- Use: hold an air-hose conduit beside a robot's forearm, clear of its surface.
- Datum: the centre of a flat pad on top of the forearm, 60 mm above the forearm's axis. The pad is 23 mm along the arm and 61 mm across, with two M8 threads 20 mm to either side of the datum, across the arm.
- The forearm is about 94 mm in diameter here.
- Conduit: its centre is 88 mm to the left of the datum and 12.5 mm below the pad's level. It crosses at 12° to the forearm's length, and draws away from the forearm toward the wrist.
- Its clamp is a block 20 mm along the conduit, 42 mm across and 25 mm high, with two M5 screws 28 mm apart.
- Allow for a 50 N pull from the conduit in any direction.
- Oil mist; the conduit moves with every cycle.
- 800 a year.

The conduit's centre lies half a clamp's height below the pad. A flat plate with the clamp hung under it therefore reaches the right place without a bend. It is laser-cut from 5 mm stainless 304, which needs no coat that the moving conduit could rub off, and tumbled.

The plate is 150 × 50 mm. It runs from 38 mm right of the datum to 112 mm left, so it covers the pad and the whole clamp. Two 9 mm holes take the M8 screws. The clamp's M5 threads are tapped in the plate, on a line turned by 12° to suit the conduit.

A 50 N pull bends the plate most at the nearer screw, 68 mm from the clamp, where the hole leaves 41 mm of width: 50 × 68 / 171 = 20 MPa. The clamp's inner edge stays more than 20 mm from the forearm.

CAD program (FreeCAD, mm):

```python
"""Hose bracket."""

import math
import FreeCAD as App
import Part
from FreeCAD import Vector


def polar(radius, angle, centre=(0, 0)):
    return centre[0] + radius * math.cos(math.radians(angle)), centre[1] + radius * math.sin(math.radians(angle))


def ring(d, number, first=0, centre=(0, 0)):
    return [polar(d / 2, first + 360 * k / number, centre) for k in range(number)]


CLEARANCE = {3: 3.4, 4: 4.5, 5: 5.5, 6: 6.6, 8: 9, 10: 11, 12: 13.5, 16: 17.5, 20: 22}
ACCESSORY_SPREAD = 20
BRACKET_OUTLINE, BRACKET_THICK = (-25, 25, -38, 112, 3), 5  # the last is the corner radius
BRACKET_SCREW_D = 8
CLAMP_SPREAD, CLAMP_OUT, CLAMP_ANGLE = 28, 88, 12
CLAMP_SCREW_D = 5

CLAMP_SCREWS = ring(CLAMP_SPREAD, 2, 90 + CLAMP_ANGLE, (0, CLAMP_OUT))
BRACKET_HOLES = [
    (ring(2 * ACCESSORY_SPREAD, 2, 90), CLEARANCE[BRACKET_SCREW_D]),
    (CLAMP_SCREWS, CLAMP_SCREW_D),  # tapped through
]

u0, u1, v0, v1, radius = BRACKET_OUTLINE
bracket = Part.makeBox(u1 - u0, v1 - v0, BRACKET_THICK, Vector(u0, v0, 0))
corners = [e for e in bracket.Edges if e.BoundBox.ZLength > BRACKET_THICK / 2]
bracket = bracket.makeFillet(radius, corners)

tools = [
    Part.makeCylinder(d / 2, BRACKET_THICK + 2, Vector(x, y, -1))
    for spots, d in BRACKET_HOLES
    for x, y in spots
]
bracket = bracket.cut(tools)

result = bracket
Part.show(result)
```
